- Spacer between a torch lifter's shaft and the torch clamp. The clamp can be swivelled on it by hand for bevel cuts, then locked.
- Behind: a flat on the shaft, 17.3 wide, 24 high up to a step, 5 in front of the shaft's axis. An M6 screw comes through it, 10 above the shaft's lower end.
- In front: the clamp's square end, 20 x 20, with an M6 thread; its torch axis is 46 further on.
- The torch must hang 78 in front of the shaft's axis.
- Torch and load weigh up to 40 N.
- Hot, with spatter. 300 a year.

The length follows from the distances: 78 - 5 - 46 = 27 mm. The diameter I make as large as the shaft's flat allows, because a wider face locks the swivel better. At 26 the hub reaches 13 above the screw, to height 23, which leaves 1 mm under the step at 24.

The load hangs 73 mm in front of the flat and tips the joint with 40 x 73 = 2900 N mm. It would open about the shaft's lower end, 10 mm below the screw, so 290 N of screw force holds it shut. An M6 gives several times that, and the rest is there for friction against turning.

The hub is round so that it looks and seats the same at any bevel angle. I turn it from free-cutting steel, drill it 6.6 for the screw, and face both ends so that the torch hangs true. The edges have 1 mm chamfers, and it is blackened.

The model, in CadQuery:

```python
"""Clamp hub, drawn standing on the end that meets the shaft's flat. On the machine it lies level, with +z toward the torch."""

import cadquery as cq

CLEAR = {3: 3.4, 4: 4.5, 5: 5.5, 6: 6.6}
LIFT_Y = 256
SHAFT_FLAT = 5
TORCH_Y = 178
CLAMP_STEM = 46
HUB_D, HUB_L = 26, LIFT_Y - SHAFT_FLAT - TORCH_Y - CLAMP_STEM

result = (
    cq.Workplane("XY")
    .circle(HUB_D / 2)
    .extrude(HUB_L)
    .edges("%CIRCLE")
    .chamfer(1)
    .faces(">Z")
    .workplane()
    .hole(CLEAR[6])
)
```
